The encoder lead of a servo motor needs a sealed outlet on top of the rear cover. The origin is the middle of the outlet's front edge on that face, with y to the rear and z up. It stands in a shallow pocket 23.2 mm wide, from y = -0.3 to 19.3, and may be 18 mm high. The cover has M2.5 threads at x = ±6, y = 13.7, and a slot for the cores, 11 x 7.4 mm, centred at y = 7.7. A foam seal below needs a fixed gap of 1 mm. The 6.4 mm cable leaves forwards and upwards at 45 degrees. A separate clamp plate presses its rubber seal down on a sloping seat, which the cable's axis crosses at y = 5.5, z = 8.5. The clamp's two 2.5 mm screws stand at x = ±7.7, 0.5 mm down the slope. A 50 N pull on the cable, a frame at 105 °C, 30,000 a year.

A hollow block with a slanted cable seat is a moulding; PA6-GF30 is stiff enough for thread-forming screws. The pull tends to tip the cap over its front edge: 35 N forwards at 8.5 mm height and 35 N upwards at 5.5 mm make about 500 N mm, or 18 N in each cover screw.

The block is 22.6 x 19 mm with 2.6 mm walls, a 2 mm domed roof and 1 degree of draft. A rim 0.8 mm wide along front and sides stands on the metal and sets the 1 mm gap.

The slanted hole would normally need a slide. I form it as two cones of 46 degrees that meet at 6.7 mm round the cable. Since the axis leans by 45 degrees, neither cone is undercut, and both draw straight. The outer cone is the rubber's seat. The clamp screws' 2 mm pilots stand square to the slope, so a mould that opens straight can't form them: they are drilled after moulding, in a jig, 5.5 mm deep.

The cover screws sit in counterbores over bores of 3.95 mm, for pressed-in brass sleeves that take the clamping load. Ribs behind the slope hold the clamp screws' pilots, which end blind, so no water passes there.

CAD program (CadQuery, mm):

```python
"""Feedback cap."""

import math
import cadquery as cq

FRAME = 60
MOULD_DRAFT = 1
GASKET_FITTED = 1
RIM_W = 0.8
LIMITER_D = 4
LIMITER_PRESS = 0.05
CAP_WALL, CAP_ROOF, CAP_CORNER, BROW_H, CLAMP_T, SLOPE = 2.6, 2, 2, 7.8, 3.4, 45
CABLE_UP, CLAMP_SCREW_UP = 4.4, 3.9  # up the slope from the brow
CAP_SCREW_SEAT, CAP_COUNTERBORE, CAP_BOSS_D = 4, 5.4, 8
SLAB_T = 3.2
GROMMET_L = 2
CLAMP_PILOT, CLAMP_PILOT_L, PILOT_FLOOR, PILOT_RIB = 2, 5.5, 1.4, (4.4, 11.4)  # blind, so no water passes the screws
CORE_DRAFT = 0.6
FEEDBACK = dict(width=22.6, length=19, crown=(3.5, 15.5), dome=28, cable=6.4, clamp_x=7.7, screw=(6, 13.7))


def tan(angle):
    return math.tan(math.radians(angle))


def polar(r, angle):
    return r * math.cos(math.radians(angle)), r * math.sin(math.radians(angle))


def rounded(width, length, radius):
    return cq.Sketch().rect(width, length).vertices().fillet(radius)


def slope(up=0.0, below=0.0):
    """A workplane on the clamp's face or below it, so far up from the brow; its z points out along the cable."""
    face = cq.Plane(origin=(0, 0, BROW_H), xDir=(1, 0, 0), normal=(0, *polar(1, 90 + SLOPE)))
    face.origin = face.toWorldCoords((0, up, -below))
    return cq.Workplane(face)


def domed(inset=0.0, roof=0.0):
    """The drafted block with a domed top, so far inside the cap's sides and roof."""
    o = FEEDBACK
    # The ball's poles and seam lie clear of the block
    ball = (
        cq.Workplane("XY")
        .sphere(o["dome"] - roof)
        .rotate((0, 0, 0), (0, 1, 0), 90)
        .translate((0, o["crown"][0], o["crown"][1] - o["dome"]))
    )
    return (
        cq.Workplane("XY", origin=(0, o["length"] / 2, GASKET_FITTED))
        .placeSketch(rounded(o["width"] - 2 * inset, o["length"] - 2 * inset, CAP_CORNER - inset / 2))
        .extrude(o["crown"][1], taper=MOULD_DRAFT)
        .intersect(ball)
    )


def post(x, y, width, length, radius):
    """A rounded block about (x, y) that widens towards the roof."""
    top = FEEDBACK["crown"][1]
    grow = top * tan(CORE_DRAFT)
    foot = rounded(width, length, radius)
    head = rounded(width + 2 * grow, length + 2 * grow, radius + grow)
    return (
        cq.Workplane("XY")
        .placeSketch(foot, head.moved(cq.Location((0, 0, top))))
        .loft()
        .translate((x, y, GASKET_FITTED))
    )


def outlet_room():
    # The cap's hollow, less the bosses
    o = FEEDBACK
    x, y = o["screw"]
    room = domed(CAP_WALL, CAP_ROOF).cut(
        slope(below=CLAMP_T + SLAB_T).rect(2 * FRAME, 2 * FRAME).extrude(FRAME)
    )
    # The bosses run out through the side and rear walls
    inner, outer = x - CAP_BOSS_D / 2, o["width"] / 2 + CAP_BOSS_D / 2
    front, rear = y - CAP_BOSS_D / 2, o["length"] + CAP_BOSS_D / 2
    for side in (1, -1):
        boss = post(side * (inner + outer) / 2, (front + rear) / 2, outer - inner, rear - front, CAP_BOSS_D / 2 - 0.1)
        room = room.cut(boss).cut(pilot_rib(side))
    return room


def pilot_rib(side):
    """A rib behind the slope holds the blind end of a clamp screw's hole."""
    width, length = PILOT_RIB
    behind = slope(below=CLAMP_T + CLAMP_PILOT_L + PILOT_FLOOR).rect(2 * FRAME, 2 * FRAME).extrude(-FRAME)
    return post(side * FEEDBACK["clamp_x"], length / 2, width, length, 1).cut(behind)


def grommet_seat():
    # Two cones meet at the cable, so that cavity and core draw straight, with no slanted slide
    throat, flare = FEEDBACK["cable"] / 2 + 0.15, tan(SLOPE + MOULD_DRAFT)
    return (
        cq.Workplane("XZ")
        .polyline([
            (0, 0),
            (throat + GROMMET_L * flare, 0),
            (throat, -GROMMET_L),
            (throat + (SLAB_T - GROMMET_L) * flare, -SLAB_T),
            (0, -SLAB_T),
        ])
        .close()
        .revolve(360, (0, 0, 0), (0, 1, 0))
    )


def cap_rim():
    o = FEEDBACK
    middle = (0, o["length"] / 2, 0)
    inside = (
        cq.Workplane("XY", origin=middle)
        .placeSketch(rounded(o["width"] - 2 * RIM_W, o["length"] - 2 * RIM_W, CAP_CORNER - RIM_W))
        .extrude(GASKET_FITTED)
    )
    rear = cq.Workplane("XY", origin=(0, o["length"], 0)).rect(FRAME, 2 * CAP_CORNER).extrude(GASKET_FITTED)
    return (
        cq.Workplane("XY", origin=middle)
        .placeSketch(rounded(o["width"], o["length"], CAP_CORNER))
        .extrude(GASKET_FITTED)
        .cut(inside)
        .cut(rear)
    )


mouth = slope(CABLE_UP, CLAMP_T)
clamp_x = FEEDBACK["clamp_x"]
pilots = (
    slope(CLAMP_SCREW_UP, CLAMP_T)
    .pushPoints([(clamp_x, 0), (-clamp_x, 0)])
    .circle(CLAMP_PILOT / 2)
    .extrude(-CLAMP_PILOT_L)
)

cap = (
    domed()
    .faces("%SPHERE")
    .edges()
    .fillet(1)
    .cut(mouth.rect(2 * FRAME, 2 * FRAME).extrude(FRAME))
    .cut(outlet_room())
    .cut(cq.Workplane(obj=grommet_seat().val().moved(mouth.plane.location)))
    .cut(pilots)
    .union(cap_rim())
)

screw_x, screw_y = FEEDBACK["screw"]
for x in (screw_x, -screw_x):
    counterbore = cq.Solid.makeCone(
        CAP_COUNTERBORE / 2, CAP_COUNTERBORE / 2 + 0.15, 12, cq.Vector(x, screw_y, CAP_SCREW_SEAT)
    )
    limiter = (
        cq.Workplane("XY", origin=(x, screw_y, 0))
        .circle((LIMITER_D - LIMITER_PRESS) / 2)
        .extrude(CAP_SCREW_SEAT)
    )
    cap = cap.cut(cq.Workplane(obj=counterbore)).cut(limiter)

result = cap
```
